A robot's elbow is driven on one side. This part is the pivot on the other side, and the cables pass through it.

- Datum: the floor of its seat in the elbow housing, measured outward along the elbow axis.
- Seat: 92 mm bore, 7 deep, with six M4 threads on an 80 mm circle.
- Past the seat's mouth there is a 1 mm gap, then the fixed fork arm.
- Bearing: 60 x 78 x 10 mm, thin section, sealed. Its inner ring sits on this part from 9 to 19 mm.
- Six leads of up to 5 mm pass near the axis. A rubber disc, 5 mm thick, grips them here and must not be pulled out as the joint turns through 265°.
- Radial load up to 1,000 N in an emergency stop.
- Make 400 a year.

A thin bearing ring needs a round, stiff journal that keeps its fit when the arm warms up. Steel C45 expands with the ring. All the surfaces that matter are round about one axis, so the part is turned, then drilled and blackened.

The flange is 91.97 mm across and 7 mm thick, and centres the part in its seat with 0.015 mm a side. At 91.9 mm, 0.1 mm of play would let the journal sit 0.05 mm off the elbow's axis, which strains the bearing and the fork as the joint turns. Six M4 heads sink into 4 mm counterbores, because only 1 mm is free in front of them.

A shoulder of 65 mm diameter runs to 9 mm and sets the bearing's place. The journal ends at 19 mm. It is drawn at 60.01 mm and turned to k5, 60.002 to 60.015 mm, for a light press fit; 60.02 mm would be 0.005 mm over the top of k5, which is too tight for so thin a ring.

The bore is 52 mm, which leaves a 4 mm wall. A groove of 55 mm diameter and 5 mm width holds the rubber disc. There the wall is 2.5 mm, and 1,000 N at a 7 mm lever gives about 1 MPa.

The bore's edges are bevelled to spare the leads.

CAD program (build123d, mm):

```python
"""Elbow stub."""

import math
from typing import NamedTuple
from build123d import *

CUT = Mode.SUBTRACT
WAYS = {"+x": (1, 0, 0), "-x": (-1, 0, 0), "+y": (0, 1, 0), "-y": (0, -1, 0), "+z": (0, 0, 1), "-z": (0, 0, -1)}
PITCH = {3: 0.5, 4: 0.7, 5: 0.8, 6: 1, 8: 1.25, 10: 1.5, 12: 1.75}
CLEAR = {3: 3.4, 4: 4.5, 5: 5.5, 6: 6.6, 8: 9, 10: 11, 12: 13.5}
COUNTERBORE = {3: 6.5, 4: 8, 5: 10, 6: 11, 8: 14, 10: 18, 12: 24}
SUNK_HEAD = 2.24  # ISO 10642: head diameter over thread diameter
LEAD_IN = 0.5


class Screws(NamedTuple):
    """A set of screws of class 10.9, fitted with thread locker. Each seat lies under a head, with z pointing out; grip is what they pass before their thread."""
    d: int
    length: float
    grip: float
    seats: list
    standard: str = "ISO4762"

    @property
    def mouths(self):
        return [seat * Pos(0, 0, -self.grip) for seat in self.seats]

    @property
    def tapped(self):
        return math.ceil(2 * (self.length - self.grip + 1.5 * PITCH[self.d])) / 2

    def moved(self, place):
        return self._replace(seats=[place * seat for seat in self.seats])


class Bore(NamedTuple):
    """A machined round room. Its mouth lies at the place, with z pointing out; a fit is finished and has a lead-in."""
    place: Location
    d: float
    depth: float
    fit: bool = False


def spots(way, level, at=((0, 0),)):
    """Places that face that way, at that level along its axis; at holds their other two coordinates."""
    k = "xyz".index(way[1])
    return [Location(Plane((*p[:k], level, *p[k:]), (0, 1, 0) if k == 0 else (1, 0, 0), WAYS[way])) for p in at]


def spot(way, level, *at):
    return spots(way, level, [at or (0, 0)])[0]


def ring(pcd, count, start=0, about=(0, 0)):
    turns = [math.radians(start + 360 * k / count) for k in range(count)]
    return [(about[0] + pcd / 2 * math.cos(t), about[1] + pcd / 2 * math.sin(t)) for t in turns]


def outline(*corners):
    """A polygon; a third number at a corner is its radius."""
    with BuildSketch() as sketch:
        with BuildLine():
            Polyline(*[c[:2] for c in corners], close=True)
        make_face()
        for corner in corners:
            if len(corner) > 2 and corner[2]:
                fillet(sketch.vertices().sort_by_distance((*corner[:2], 0))[0], corner[2])
    return sketch.sketch


def laid(sketch, axis, level):
    """The sketch, set across the axis: its coordinates are (y, z), (x, z) or (x, y)."""
    return {"x": Plane.YZ.offset(level), "y": Plane.XZ.offset(-level), "z": Plane.XY.offset(level)}[axis] * sketch


def spun(*corners, mode=Mode.ADD):
    """Revolves the profile (radius, z) about z."""
    revolve(laid(outline(*corners), "y", 0), Axis.Z, mode=mode)


def sink(places, *profile):
    """Cuts a round hole of that profile (radius, z) at each place."""
    with BuildPart(mode=Mode.PRIVATE) as cutter:
        spun((0, profile[0][1]), *profile, (0, profile[-1][1]))
    add([place * cutter.part for place in places], mode=CUT)


def bore(*bores):
    for place, d, depth, fit in bores:
        r, lead = d / 2, LEAD_IN * fit
        sink([place], (r + lead, 0), *[(r, -lead)] * fit, (r, -depth))


def clear(screws, sunk=0):
    """Clearance holes through the grip; a counterbore that runs so far out from the seat, or the head's countersink."""
    r, head = CLEAR[screws.d] / 2, SUNK_HEAD * screws.d / 2
    if screws.standard == "ISO10642":
        mouth = [(head, sunk)] * bool(sunk) + [(head, 0), (r, r - head)]
    else:
        mouth = [(COUNTERBORE[screws.d] / 2, sunk), (COUNTERBORE[screws.d] / 2, 0)] * bool(sunk) + [(r, 0)]
    sink(screws.seats, *mouth, (r, -screws.grip))


class Bearing(NamedTuple):
    """Sealed thin-section ball bearing, standing on z = 0."""
    d: float
    od: float
    wide: float
    grams: int

    @property
    def seat(self):
        """The housing's bore, H7."""
        return self.od + 0.02

    @property
    def journal(self):
        """The stub's diameter, k5: 0.002 to 0.015 over the ring's bore."""
        return self.d + 0.01


ELBOW_BEARING = Bearing(60, 78, 10, 100)
STUB_FLANGE_T, STUB_PLAY = 7, 0.03  # the play is across the flange, which centres the stub
GROMMET_T = 5


def grommet_groove(d, place, deep=1.5):
    """In a stub's bore: it holds the grommet against the harness's pull and push."""
    return Bore(place * Pos(0, 0, GROMMET_T), d + 2 * deep, GROMMET_T)


PRONG_IN = 62
ELBOW_HALF = 61
STUB_FLANGE, STUB_BORE = 92, 52
ELBOW_STUB_AT = spot("-x", STUB_FLANGE_T - ELBOW_HALF)
ELBOW_STUB_SCREWS = Screws(4, 10, 3, spots("+z", 3, ring(80, 6))).moved(ELBOW_STUB_AT)
ELBOW_GROMMET_AT = spot("-x", -66)
ELBOW_GROOVE = grommet_groove(STUB_BORE, ELBOW_STUB_AT.inverse() * ELBOW_GROMMET_AT)
flange = STUB_FLANGE
inner = STUB_BORE
bearing = ELBOW_BEARING
shoulder = STUB_FLANGE_T + PRONG_IN + 1 - ELBOW_HALF
screws = ELBOW_STUB_SCREWS.moved(ELBOW_STUB_AT.inverse())
groove = ELBOW_GROOVE

r, journal, end = flange / 2 - STUB_PLAY / 2, bearing.journal / 2, shoulder + bearing.wide
with BuildPart() as stub:
    spun((inner / 2 + 1, 0), (r - 0.5, 0), (r, 0.5), (r, STUB_FLANGE_T), (journal + 2.5, STUB_FLANGE_T), (journal + 2.5, shoulder), (journal, shoulder),
         (journal, end - 0.5), (journal - 0.5, end), (inner / 2 + 1, end), (inner / 2, end - 1), (inner / 2, 1))
    bore(groove)
    clear(screws, sunk=STUB_FLANGE_T - screws.grip)

result = stub.part
```
